- Four of these hold the steering knuckles of a sweeper's rear axle, one above and one below each knuckle.
- Datum: the upright kingpin axis. The axle beam, 150 mm high and 100 mm wide, ends 120 mm inboard of it.
- The lugs lie on the beam's top and bottom faces. A hardened sleeve 150 mm long stands between them, clamped by an M24 bolt. The knuckle turns on the sleeve, and its bronze thrust flanges, 60 mm across, bear on the lugs' inner faces.
- Wheel load: 12 kN upward, 188 mm outboard of the kingpin. Each lug takes 6 kN vertically and about 13 kN along the beam.
- Road dirt, water and kerb knocks.
- 600 a year.

The lug is a short cantilever, so plate thickness matters most. I take 20 mm S355, 72 mm wide. At the beam's end 6,000 N × 120 mm on a section modulus of 4,800 mm³ gives 150 MPa, and the pull along the beam adds 9 MPa.

It runs 190 mm inboard from the kingpin, so 70 mm lies on the beam for welding. The nose is rounded at 34 mm and leaves nearly 24 mm of metal beside the hole.

The blank is laser-cut. The 24.5 mm hole is drilled for the bolt and masked when the welded beam is painted. So is a 64 mm circle round it on the face toward the knuckle: paint there would creep under the clamped sleeve and rub off under the bronze flange. On the outer face a 44 mm circle is masked, as paint would creep under the bolt's head or nut too; what stays bare round them is touched up after tightening. All four lugs are the same flat piece, turned to suit each side.

The model, in CadQuery:

```python
"""King lug."""

import cadquery as cq

LUG = 20  # plate thickness

result = (
    cq.Workplane("XY")
    .center(0, (36 - 190) / 2)
    .rect(2 * 36, 36 + 190)
    .extrude(LUG)
    .edges("|Z and >Y")
    .fillet(34)
    .faces(">Z")
    .workplane(origin=(0, 0, 0))
    .hole(24.5)
)
```
